- Carries both rear wheels of a 115 kg guided vehicle, and gives a drawbar hook of 16 mm round stock something to pull on.
- Datum: midway between the wheels' mounting plates, on their top face; x across, y rearward.
- Wheel units: centres at x ±125, y 0; four M8 screws each, on 60 × 80 mm (x by y).
- Walls: inner faces at x ±197. Bulkhead: 4 mm thick, rear face at y −58, with slots 30.2 × 8.2 mm at x ±120.
- Curved tail wall: inside at y 117 on the centre line, y 71 at the side walls. The hook comes through a window in it, 70 mm wide and from 20 mm below the datum to 48 mm above, and drops in at x 0, y 95.
- M8 cap screws high above, at x ±176, y 41, are fitted from below.
- Three 3.5 mm leads rise at x 179.5, y 0.
- Loads: 740 N up at each wheel; 2 kN at the hook, also sideways.
- 200 a year.

One flat S235 plate can tie the walls and bulkhead together, carry the wheels and run on into a towing eye. I make it 8 mm thick, which suits the bulkhead's slots and gives the M8 wheel screws a full diameter of thread.

A wheel stands 72 mm from the wall, so 740 N gives 53 N m. Across the 98 mm left beside the threaded holes that is 51 MPa.

The eye is a tongue 50 mm wide with a 20 mm hole at y 95. It ends at y 115, 2 mm short of the tail wall, with 10 mm of steel behind the hole. A 2 kN sideways pull, 39 mm from the root, gives 23 MPa.

Two 18 mm holes at x ±176 pass the cap screws' 13 mm heads and their key. A third takes a grommet for the leads. Two tabs fit the bulkhead's slots, so the laser cuts the weld location too.

The model, in CadQuery:

```python
"""Wheel plate. Carries the rear castors and ends inside the tail in an eye for towing directly"""

import cadquery as cq

WIDTH = 400
SKIN = 3
WELD_GAP = 0.1
HALF = WIDTH / 2
INNER = HALF - SKIN
SPAN = INNER - WELD_GAP  # half the width of what is welded between the walls' free ends
FRAME_TAB = (30, 3.5)
FRAME_TAB_X = 120
ROLLER_X = 176
ROLLER_Y = 1271
AERIAL_Y = 1325
HOOD_Y = 1168
CHARGE_HOLE_Y = 62
CHARGE_HOLE = 18
BULKHEAD = 4
REAR_Y = 1168
REAR_X = 125
REAR_AXLE_Y = 1230
REAR_PLATE = (85, 100)
REAR_HOLES = (60, 80)
WHEEL_PLATE = 8
HITCH_W = 50
HITCH_Y = AERIAL_Y
HITCH_HOLE = 20
LEAD_X = REAR_X + REAR_PLATE[0] / 2 + 12  # where the charging leads rise through the wheel plate
SIGNS = (1, -1)


def symmetric(*corners):
    """Corners on the side of +u, followed by their mirror images."""
    return [*corners, *[(-u, v) for u, v in corners[::-1] if u]]


def grid(x, y):
    """The corners of a rectangle x by y about the origin."""
    return [(i * x / 2, j * y / 2) for i in SIGNS for j in SIGNS]


def tabs(y):
    """Two tabs on a plate's edge at this y."""
    return (
        cq.Workplane("XY")
        .pushPoints([(s * FRAME_TAB_X, y) for s in SIGNS])
        .rect(FRAME_TAB[0], 2 * FRAME_TAB[1])
        .extrude(WHEEL_PLATE)
        .edges("|Z")
        .fillet(1)
    )


front, back = REAR_Y + BULKHEAD - REAR_AXLE_Y, REAR_PLATE[1] / 2 + 6
tip = HITCH_Y + HITCH_HOLE - REAR_AXLE_Y
plate = (
    cq.Workplane("XY")
    .polyline(symmetric((SPAN, front), (SPAN, back), (HITCH_W / 2, back), (HITCH_W / 2, tip)))
    .close()
    .extrude(WHEEL_PLATE)
)
plate = (
    plate.edges("|Z")
    .edges(cq.selectors.BoxSelector((-HITCH_W / 2 - 1, back - 1, -1), (HITCH_W / 2 + 1, back + 1, WHEEL_PLATE + 1)))
    .fillet(20)
)
plate = plate.edges("|Z").edges(">Y").fillet(HITCH_HOLE)
plate = plate.edges("|Z").edges("<Y").fillet(8)
plate = plate.union(tabs(front))

plate = (
    plate.faces(">Z")
    .workplane(origin=(0, 0, 0))
    .pushPoints([(0, HITCH_Y - REAR_AXLE_Y)])
    .hole(HITCH_HOLE)
    .pushPoints([(s * ROLLER_X, ROLLER_Y - REAR_AXLE_Y) for s in SIGNS])  # for the key of the rollers' screws
    .hole(18)
    .pushPoints([(LEAD_X, CHARGE_HOLE_Y + HOOD_Y - REAR_AXLE_Y)])
    .hole(CHARGE_HOLE)
    .pushPoints([(s * REAR_X + x, y) for s in SIGNS for x, y in grid(*REAR_HOLES)])
    .hole(8)
)

result = plate
```
